Each pedal has three of these finger knobs, so we need 9,000 a year. The datum is the faceplate's surface on the shaft's axis.

The shaft is round, 6 mm across, and ends 10.5 mm above the datum. It has no flat, and it can point any way at the end of its 300 degree travel, yet all three pointers must line up. Round the shaft, an M7 bushing stands 2 mm above the faceplate and its nut 0.4 mm. A 13 mm hole in the faceplate must stay covered.

The knob mustn't rub on the faceplate. The next knob's axis is 27.6 mm away, and fingers need 10 mm between the two. Nothing may stand more than 20 mm above the datum. It is used indoors, on dim stages, next to stamping feet.

Shoes will hit it, so I turn it from 6061 bar and leave it uncoated. It is 15 mm across, which covers the 13 mm hole and leaves 12.6 mm to the next knob, and 14 mm tall.

The 6.1 mm bore is 10 mm deep with a flat floor that bottoms on the shaft's end. This sets a 0.5 mm gap over the faceplate without a gauge. A recess 13 mm wide and 2.5 mm deep clears the bushing, which reaches 1.5 mm into the knob.

With no flat on the shaft, an M3 set screw grips at any angle, so the pointer is aligned first and then locked. The screw sits 7 mm up, on the plain part of the bore, with 4.4 mm of thread. Opposite it, a V groove 0.3 mm deep runs across the top to the edge as the pointer.

The part in CadQuery (millimetres):

```python
"""Knob. The pointer lies along -x, the set screw along +x.

z = 0 is the knob's underside, 0.5 mm above the faceplate's surface.
"""

import cadquery as cq

BODY_H = 27
LID_H = 4
WALL = 2
TAP_D = 3
FOOT_H = 2
PLATE_T = 2
KNOB_D, KNOB_H, KNOB_EDGE, KNOB_GAP = 15, 14, 0.3, 0.5
POINTER_FROM = 3.8
POINTER_DEPTH = 0.3
RECESS_D, RECESS_H, BORE_D, BORE_MOUTH = 13, 2.5, 6.1, 0.4
GRUB_Z = 7
POT_THREAD = (7, 0.75, 6.5)
SHAFT_L = 15
POT_LOCK = (POT_THREAD, 12, 0.5)
SEAM = FOOT_H + LID_H
TOP = SEAM + BODY_H
CEILING, FACE = TOP - WALL, TOP + PLATE_T
POT_Z = CEILING - POT_LOCK[2]
BORE_H = POT_Z + SHAFT_L - FACE - KNOB_GAP  # the knob bottoms on its shaft, clear of the faceplate

knob = (
    cq.Workplane("XY")
    .circle(KNOB_D / 2)
    .extrude(KNOB_H)
    .edges("%CIRCLE")
    .chamfer(KNOB_EDGE)
    .faces("<Z")
    .workplane()
    .hole(RECESS_D, RECESS_H)
    .faces("<Z")
    .workplane(offset=-RECESS_H)
    .cskHole(BORE_D, BORE_D + 2 * BORE_MOUTH, 90, BORE_H - RECESS_H)  # for a 6 mm pot shaft
)

grub = cq.Workplane("YZ").center(0, GRUB_Z).circle(TAP_D / 2).extrude(KNOB_D / 2)

pointer = (
    cq.Workplane("YZ", origin=(-POINTER_FROM, 0, KNOB_H))
    .polyline([(0, -POINTER_DEPTH), (POINTER_DEPTH, 0), (-POINTER_DEPTH, 0)])
    .close()
    .extrude(-KNOB_D / 2)
)
pointer_end = (
    cq.Workplane("YZ", origin=(-POINTER_FROM, 0, KNOB_H))
    .polyline([(0, -POINTER_DEPTH), (POINTER_DEPTH, 0), (0, 0)])
    .close()
    .revolve(360, (0, 0, 0), (0, 1, 0))
)

result = knob.cut(grub).cut(pointer).cut(pointer_end)
```
